The front half of a packing machine's cabinet top carries air cylinders. I want a cover over them that operators can wipe, rest trays on and lean a hand on. Datum: the cabinet's front left corner.

- The cabinet's raised left part, which the cover goes on, is 1,225 mm wide. Magazines start 283 mm behind its front face; stay at least 5 mm clear of them.
- You may overhang the front and both ends by up to 20 mm.
- Twelve short posts carry the cover and are joined to its underside: x 70, 255, 485, 715, 945 and 1,165, each at y 90 and 240.
- A skirt of 1.5 mm sheet hangs under the front and end edges and follows your outline. An angle stiffens the rear edge.
- Load: 100 N from a hand between posts. Ink and solvent get wiped off it.

Build rate: 30 machines a year, one cover each.

Solvent wiping would soon mark paint, so the cover is 304 stainless, which also welds directly to stainless posts and a stainless skirt.

The outline is 1,242 x 287 mm. It overhangs 10 mm at the left, 7 at the right and 15 at the front, so the skirt clears the cabinet's sides, and it stops 11 mm short of the magazines. The front corners, where people pass, have a 25 mm radius that a strip can be rolled to. The rear corners stay square.

Thickness comes from the hand load. The longest span between posts is 230 mm. Taken as a strip 150 mm wide, 1.5 mm sheet sees about 100 MPa and gives some 3 mm under 100 N; the real sheet is held on more sides and gives less.

It is a flat laser-cut blank with no holes: every fixing is welded underneath, so nothing on top collects ink. The model leaves the upper edge and the rear corners sharp: break them by 0.5 mm after welding, for the hand.

The model, in build123d:

```python
"""Deck top."""

from typing import NamedTuple
from build123d import *

UP = (0, 0, 1)
RIGHT = (1, 0, 0)
REAR = (0, 1, 0)


class Room(NamedTuple):
    """The box that a piece fills in the machine. The piece's origin is its lowest corner."""
    x0: float
    x1: float
    y0: float
    y1: float
    z0: float
    z1: float
    size = property(lambda r: (r.x1 - r.x0, r.y1 - r.y0, r.z1 - r.z0))
    at = property(lambda r: Pos(r.x0, r.y0, r.z0))
    x = property(lambda r: (r.x0 + r.x1) / 2)
    y = property(lambda r: (r.y0 + r.y1) / 2)
    z = property(lambda r: (r.z0 + r.z1) / 2)


SKIN = 1.5
DECK = Room(-10, 1232, -15, 272, 758, 828)
EDGE_R = 25
DECK_TOP = DECK._replace(z0=DECK.z1 - SKIN)


def outline(corners):
    """A polygon through (u, v) or (u, v, corner radius)."""
    with BuildSketch() as shape:
        Polygon(*[c[:2] for c in corners], align=None)
        for u, v, r in (c for c in corners if len(c) > 2):
            fillet(shape.vertices().sort_by_distance((u, v, 0))[0], r)
    return shape.sketch


def along(room, axis, shape, start=None, end=None, mode=Mode.ADD):
    """Extrudes a sketch through the room, or from start to end. It is drawn in the machine's y and z, x and z, or x and y."""
    k = "XYZ".index(axis)
    start, end = room[2 * k] if start is None else start, room[2 * k + 1] if end is None else end
    plane = (Plane.YZ.offset(start), Plane.XZ.offset(-start), Plane.XY.offset(start))[k]
    extrude(room.at.inverse() * (plane * shape), end - start, dir=(RIGHT, REAR, UP)[k], mode=mode)


def round_fronted(r, radius):
    return outline([(r.x0, r.y0, radius), (r.x1, r.y0, radius), (r.x1, r.y1), (r.x0, r.y1)])


with BuildPart() as top:
    along(DECK_TOP, "Z", round_fronted(DECK, EDGE_R))

result = top.part
```
